Each gearbox of a toy drive unit needs a base that holds its motor and its first gears, screens them from loose wires and meets a gear frame at z = 16.5; 100,000 are needed a year. From the middle between the two outputs (x along the unit, y up, z outward from the unit's middle plane), the motor, 20.1 mm high and 15.1 mm across its flats, has its front at z = 10.3 on (-29.28, 2.05), with a 6.1 mm boss and a 6.2 mm pinion; the other gearbox's frame keeps it from sliding back, with 0.1 mm of play. Clusters turn on 1.5 mm steel pins at (-20.40, -2.87), z = 11.6 to 16.4, and (-11.52, 2.04), z = 9.3 to 14.1; each has a 16 mm wheel, at z = 14.4 to 16.1 and 12.1 to 13.8, and further in a 6.2 mm pinion. The first pin, 12 mm long, goes on through the frame to z = 21.8, where it carries a transfer gear and ends in the gearbox's cover. A 19 mm gear, with its teeth at z = 9.85 to 11.55, turns with its 2 mm shaft at (0, 0.30) from z = 9.3; the case leaves y = -11.6 to 14.0, sockets above y = 5.5 from x = -35.8 on, and one below y = -3.1 from x = -3.8 to 3.8, end the room at z = 14.95, a screw boss begins at x = 12.1, the battery's bay behind reaches z = 6.3, and a circuit board reaches x = -37.0 at y = -7.6 to -6.4.

A tub does these jobs in one ABS moulding with 1.2 mm walls, 0.95 mm round the motor. Its floor has two steps, at z = 9.2 under the second cluster and the centre gear, and at 11.5 under the first cluster. The motor can then sit further out, against the back of the higher step.

The motor's can stands in a pocket 2.5 mm deep with 0.05 mm of play all round, and the flats stop it turning. The hole in front of it is 6.5 mm, so the motor goes in with its pinion already on.

Both steel pins press into 1.48 mm bores, backed by bosses. The centre shaft runs in a plain 2.1 mm hole.

The rim stops at z = 14.1 at the top, where the case's sockets are, and at the foot. At both ends it reaches the frame, from y = -11.45 to 5.35: at z = 14.1 it would leave them open by 2.4 mm, while the leads are 0.9 mm thick. The foot wall between them stays at z = 14.1, clear of the first cluster's wheel and the lower socket; the case's floor, 0.15 mm away, closes that side. Above y = 5.35 a low end wall at x = -38.3 would leave a slit of 1.3 mm beside the last socket. So that wall keeps the frame's height there, and from y = 5.5 up it rises past the frame to z = 21.8, just short of the case. The lower corner is cut off to clear the circuit board. Three posts with 2.04 mm pegs join the mount to the frame.

The part in CadQuery (millimetres):

```python
"""Motor mount."""

import math
import cadquery as cq

PITCH = 8
GAP = 0.1  # the pegs end that far inside the frame's outer face
GRIP = 0.02  # interference of the steel pins in their bores, on the diameter
DRAFT = 0.6
LEAN = math.tan(math.radians(DRAFT))
MODULE, PINION_TEETH, CLUSTER_TEETH, CENTRE_TEETH, TRANSFER_TEETH = 0.5, 10, 30, 36, 24
SHIFT = 0.3
CENTRE_RISE, TRANSFER_DIPS, MOTOR_RISE = 0.3, (10, 8), 29  # mm, and degrees: the train runs between the upper and the lower sockets
FACE = 1.7
CLUSTER_BOSS = 0.3
PINION_L = 2.8
TRANSFER_L = 2.9
CLUSTER_L, CLUSTER_STEP = CLUSTER_BOSS + FACE + PINION_L, 2.3  # the second cluster lies that much further in
SHEET, END_PLAY, CHAMFER = 1.2, 0.1, 0.3  # the gearbox's walls, and the lead-in of its holes and pegs
COVER_Z = 20.8  # inner faces of cover and frame, and the two steps of the motor mount
FRAME_Z = COVER_Z - TRANSFER_L - 2 * END_PLAY - SHEET
PLATFORM_Z = FRAME_Z - CLUSTER_L - 2 * END_PLAY
FLOOR_Z = PLATFORM_Z - CLUSTER_STEP
MOTOR_Z = PLATFORM_Z - SHEET
FRAME_X = 62
FRAME_FOOT = -11.45
FRAME_TOP = 5.35
MOUNT_X, MOUNT_TOP, MOUNT_CORNER, MOUNT_RIM, MOUNT_STEP, MOTOR_POCKET = (-38.3, 11.7), 13.6, 6.65, 14.1, -15.6, 2.5
POST_R, PEG_D, PEG_GRIP = 1.6, 2, 0.04
MOUNT_SCREEN = 5.5, 21.8  # the end wall beside the last upper socket: y from which it passes the frame, and its top
MOUNT_POSTS = [(-7.5, -9.4), (7.5, -9.4), (-35.9, 2.6)]
GEAR_PIN_D = 1.5
GEAR_PIN_LONG = 12
GEAR_PIN_END = COVER_Z + 1
GEAR_PLAY = 0.1
PIN_BOSS_R = 1.7
SHAFT_D = 2
MOTOR_D = 20.1
MOTOR_FLATS = 15.1
MOTOR_BOSS_D = 6.1
MOTOR_PLAY = 0.05


def turned(*profile):
    """A solid of revolution about z, from (radius, z) corners."""
    return cq.Workplane("XZ").polyline(profile).close().revolve(360, (0, 0, 0), (0, 1, 0))


def bore(d, low, high):
    return turned((0, low), (d / 2, low), (d / 2, high), (0, high))


def pilot(d, mouth, floor):
    """A hole along z with a lead-in at its mouth."""
    return turned((0, mouth), (d / 2 + CHAMFER, mouth), (d / 2, mouth + math.copysign(CHAMFER, floor - mouth)), (d / 2, floor), (0, floor))


def boss(r, floor, top):
    """A drafted post that has this radius at its top."""
    return turned((0, floor), (r + LEAN * abs(top - floor), floor), (r, top), (0, top))


def peg(d, root, tip):
    return turned((0, root), (d / 2, root), (d / 2, tip - math.copysign(CHAMFER, tip - root)), (d / 2 - CHAMFER, tip), (0, tip))


def apart(a, b):
    """The centre distance of gears with a and b teeth; pinions are shifted."""
    return MODULE * ((a + b) / 2 + SHIFT * (PINION_TEETH in (a, b)))


def beyond(centre, distance, angle):
    turn = math.radians(angle)
    return centre + cq.Vector(distance * math.cos(turn), distance * math.sin(turn), 0)


def between(a, from_a, b, from_b):
    """The point at these distances from a and b that lies to the right of the way from a to b."""
    way = b - a
    corner = math.acos((from_a**2 + way.Length**2 - from_b**2) / (2 * from_a * way.Length))
    return beyond(a, from_a, math.degrees(math.atan2(way.y, way.x) - corner))


CENTRE_AT = cq.Vector(0, CENTRE_RISE, 0)
TRANSFER_AT = beyond(CENTRE_AT, apart(PINION_TEETH, TRANSFER_TEETH), 180 + TRANSFER_DIPS[0])
FIRST_AT = beyond(TRANSFER_AT, apart(TRANSFER_TEETH, TRANSFER_TEETH), 180 + TRANSFER_DIPS[1])  # the first cluster shares a transfer gear's pin
SECOND_AT = between(CENTRE_AT, apart(PINION_TEETH, CENTRE_TEETH), FIRST_AT, apart(PINION_TEETH, CLUSTER_TEETH))
MOTOR_AT = beyond(FIRST_AT, apart(PINION_TEETH, CLUSTER_TEETH), 180 - MOTOR_RISE)


def mount_outline(inset=0):
    """Its lower corner is cut off, and clears the receiver board."""
    left, right = MOUNT_X
    outline = (
        cq.Workplane("XY", origin=(0, 0, MOUNT_RIM))
        .polyline([(left + MOUNT_CORNER, FRAME_FOOT), (right, FRAME_FOOT), (right, MOUNT_TOP), (left, MOUNT_TOP), (left, FRAME_FOOT + MOUNT_CORNER)])
        .close()
    )
    return outline.offset2D(-inset) if inset else outline


def stepped_tub(inset):
    """The outside of the motor mount below its rim, or with an inset its inside."""
    step = (
        cq.Workplane("XY")
        .box(FRAME_X, FRAME_X, PITCH, centered=(False, True, False))
        .translate((MOUNT_STEP - SHEET + inset - FRAME_X, 0, MOTOR_Z + inset - PITCH))
    )
    return mount_outline(inset).extrude(-(MOUNT_RIM - FLOOR_Z + SHEET - inset), taper=DRAFT).cut(step)


def end_walls():
    """The end walls reach the frame; the rim stays low at the foot and under the case's upper sockets."""
    left, right = MOUNT_X
    height = FRAME_Z - MOUNT_RIM
    foot = (
        cq.Workplane("XY")
        .box(right - SHEET - left - MOUNT_CORNER, 4 * SHEET, height, centered=(False, True, False))
        .translate((left + MOUNT_CORNER, FRAME_FOOT, MOUNT_RIM))
    )
    sockets = (
        cq.Workplane("XY")
        .box(FRAME_X, FRAME_X, height, centered=False)
        .translate((left + SHEET, FRAME_TOP, MOUNT_RIM))
    )
    return mount_outline().extrude(height).cut(mount_outline(SHEET).extrude(height)).cut(foot).cut(sockets)


def motor_can(grow):
    """The flattened end of the motor's can, larger by this much all round."""
    plane = cq.Workplane("XY", origin=(MOTOR_AT.x, MOTOR_AT.y, MOTOR_Z))
    flats = plane.rect(MOTOR_FLATS + 2 * grow, 2 * MOTOR_D).extrude(-MOTOR_POCKET)
    return plane.circle(MOTOR_D / 2 + grow).extrude(-MOTOR_POCKET).intersect(flats)


def make_motor_mount():
    """A tub round the clusters and the centre gear, with a pocket for the motor's can on its back."""
    left = MOUNT_X[0]
    piece = stepped_tub(0).cut(stepped_tub(SHEET)).union(end_walls())

    # keeps leads out beside the last socket
    screen = (
        cq.Workplane("XY", origin=(left + SHEET / 2, (MOUNT_SCREEN[0] + MOUNT_TOP) / 2, FRAME_Z))
        .rect(SHEET, MOUNT_TOP - MOUNT_SCREEN[0])
        .extrude(MOUNT_SCREEN[1] - FRAME_Z, taper=DRAFT)
    )
    piece = piece.union(screen)

    for x, y in MOUNT_POSTS:
        post = boss(POST_R, FLOOR_Z if x > MOUNT_STEP else PLATFORM_Z, FRAME_Z)
        post = post.union(peg(PEG_D + PEG_GRIP, FRAME_Z, FRAME_Z + SHEET - GAP))
        piece = piece.union(post.translate((x, y, 0)))

    piece = piece.union(bore(2 * PIN_BOSS_R, GEAR_PIN_END - GEAR_PIN_LONG - 1, MOTOR_Z).translate(FIRST_AT))
    piece = piece.union(motor_can(1)).cut(motor_can(MOTOR_PLAY))
    pocket_mouth = piece.faces("<Z").val().innerWires()[0].Edges()
    piece = piece.newObject(pocket_mouth).chamfer(CHAMFER)

    piece = piece.cut(bore(MOTOR_BOSS_D + 0.4, MOTOR_Z, PLATFORM_Z).translate(MOTOR_AT))  # the pinion passes
    piece = piece.union(bore(2 * PIN_BOSS_R, FLOOR_Z - SHEET - 1.1, FLOOR_Z).translate(SECOND_AT))
    piece = piece.cut(pilot(GEAR_PIN_D - GRIP, FLOOR_Z, FLOOR_Z - SHEET - GAP).translate(SECOND_AT))
    piece = piece.cut(pilot(GEAR_PIN_D - GRIP, PLATFORM_Z, GEAR_PIN_END - GEAR_PIN_LONG).translate(FIRST_AT))
    return piece.cut(pilot(SHAFT_D + GEAR_PLAY, FLOOR_Z, FLOOR_Z - SHEET).translate(CENTRE_AT))


result = make_motor_mount()
```
